A racing drone's nose camera needs a collar that meets gates and ground before its glass does. Distances run forward along the lens axis from the camera's tilting axis. The square camera body ends at 3 mm, a lens barrel 13.1 mm across runs on to 10 mm, and the glass bulges to 11 mm. The collar goes on from the front, stays put by itself and must not hide the view. The camera tilts up to 40 degrees, and the collar then swings through a notch in the deck above, 17.2 mm wide where the collar's sides enter it. It lives outdoors and gets replaced when it is battered; nine a year are enough.

The barrel offers no thread or screw, so the guard has to grip it. Sintered PA12 is tough and springs back, and at nine a year it needs no mould.

Three ribs, each 1.2 mm wide, stand in the bore. They are printed 0.45 mm high, on a 12.7 mm circle, and then reamed to 13 mm, 0.1 mm under the barrel's size. Between them the bore is 13.6 mm, so the ring can flex there and doesn't have to stretch all round. The push needed is estimated at 25 N and still has to be tested. Sintering holds a bore like this only to about 0.3 mm either way, so ribs printed straight to 13 mm could come out up to 0.2 mm loose on the barrel, and the guard would fall off. Printed on the 12.7 mm circle, they come out at 13 mm at the widest, so the reamer sets their size and the 0.1 mm of grip stays. The model below is the print, before reaming. The guard is printed on its small end, with the ribs upright.

It starts at 4 mm, clear of the camera body, and ends at 13 mm, 2 mm beyond the glass. Outside it widens from 16.5 to 22 mm, and the mouth flares at 45 degrees to open the view. Two flats cut the width to 16.6 mm, which passes the 17.2 mm notch with 0.3 mm on each side. Between them the mouth stops at 14.6 mm across, to leave 1 mm of wall, so it opens the view less sideways than up and down. Whether these walls show at the edges of the picture still has to be tried on the camera.

The part in FreeCAD (millimetres):

```python
"""Lens guard. Along z from the camera's pivot."""

import FreeCAD as App
import Part
from FreeCAD import Vector

LENS_OUT = 10
GUARD_FROM, GUARD_TO = 4, 13
GUARD_D = (16.5, 22)
GUARD_FLATS = 16.6
GUARD_MOUTH = 20
GUARD_BORE = 13
GUARD_STOCK = 0.15  # printed on top of each rib, and reamed off to GUARD_BORE
GUARD_RIBS = (3, 1.2, 0.3)  # number, width, height once reamed: the ring gives between them, and goes on with about 25 N


def spun(points):
    """A half section (radius, height) revolved about z."""
    outline = [Vector(r, 0, z) for r, z in points]
    face = Part.Face(Part.makePolygon(outline + outline[:1]))
    return face.revolve(Vector(0, 0, 0), Vector(0, 0, 1), 360)


def slab(width):
    """A block about the origin, width across its flats in x."""
    return Part.makeBox(width, 30, 30, Vector(-width / 2, -15, -15))


bore, (ribs, rib_w, rib_h) = GUARD_BORE / 2, GUARD_RIBS

mouth_h = GUARD_TO - LENS_OUT + 1
mouth = Part.makeCone(bore - 0.5, GUARD_MOUTH / 2, mouth_h, Vector(0, 0, GUARD_TO - mouth_h))
mouth = mouth.common(slab(GUARD_FLATS - 2))

guard = spun([(bore + 0.4, GUARD_FROM), (GUARD_D[0] / 2, GUARD_FROM), (GUARD_D[1] / 2, GUARD_TO - 1), (GUARD_D[1] / 2, GUARD_TO), (bore - GUARD_STOCK, GUARD_TO), (bore - GUARD_STOCK, GUARD_FROM + 0.4 + GUARD_STOCK)])
guard = guard.common(slab(GUARD_FLATS))
guard = guard.cut(mouth)

relief = Part.makeCylinder(bore + rib_h, GUARD_TO)
rib = Part.makeBox(4 * rib_h, rib_w, GUARD_TO, Vector(bore - 2 * rib_h, -rib_w / 2, 0))
for i in range(ribs):
    relief = relief.cut(rib.rotated(Vector(0, 0, 0), Vector(0, 0, 1), 90 + i * 360 / ribs))
guard = guard.cut(relief).removeSplitter()

result = guard
Part.show(result)
```
